- Four of these hold an inspection station's tooling plate 40 mm above the top of its cart.
- Both plates are flat aluminium. At each standoff an M8 screw comes through each plate on the standoff's axis and stands 13.5 mm out of its face.
- Weight above: 80 kg in all. Allow 400 N on any one, since the load is uneven.
- The cart is rolled by hand over factory floors, so there are knocks sideways.
- The four must match in height, or the upper plate is bent as it is screwed down.
- Indoor air, sometimes damp. 48 a year.

Forty-eight short round pieces a year suit bar turning, and free-cutting 11SMnPb30 turns and taps cleanly. Zinc plating keeps rust off.

The length is 40 mm, faced square at both ends. The four for one station are faced to the same stop and must match within 0.05 mm; the 40 mm itself may vary by 0.2 mm. The diameter of 30 mm is chosen for a broad foot rather than strength: 400 N on the 597 mm² of an end face is 0.7 MPa. The wide faces resist tilting when the cart is knocked, and spread the screws' clamping on the softer aluminium.

One 6.8 mm hole runs right through, tapped M8 for 16 mm from each end. The two screws take 13.5 mm each, so 13 mm stays free between their tips and neither can bottom. The outer rims have 0.5 mm chamfers, so no burr there holds the plates off. The tap can raise a burr on the mouths too, and the plates' screw holes clear a sharp M8 mouth by only 0.5 mm all round: each mouth therefore has a 90° countersink 9 mm across, which keeps the burr below the face. The plates' screw holes are as wide, so no bearing face is lost.

The part in OpenSCAD (millimetres):

```openscad
// Standoff.

$fn = 96;

TAP_DRILL = 6.8;  // M8
THREAD = 8;
LEAD_IN = 0.5;
STANDOFF_D = 30;
STANDOFF_H = 40;
STANDOFF_THREAD = 16;
eps = 0.01;

module round_bar(d, h, c) {
    hull() {
        cylinder(d = d - 2 * c, h = h);
        translate([0, 0, c])
            cylinder(d = d, h = h - 2 * c);
    }
}

module bore(d, z0, z1) {
    translate([0, 0, z0])
        cylinder(d = d, h = z1 - z0);
}

module lead_in(d) {
    translate([0, 0, -eps])
        cylinder(r1 = d / 2 + LEAD_IN + eps, r2 = d / 2, h = LEAD_IN + eps);
}

module threaded_end() {
    bore(THREAD, -eps, STANDOFF_THREAD);
    lead_in(THREAD);  // keeps the tap's burr below the face
}

difference() {
    round_bar(STANDOFF_D, STANDOFF_H, LEAD_IN);
    bore(TAP_DRILL, -eps, STANDOFF_H + eps);
    threaded_end();
    translate([0, 0, STANDOFF_H])
        mirror([0, 0, 1])
            threaded_end();
}
```
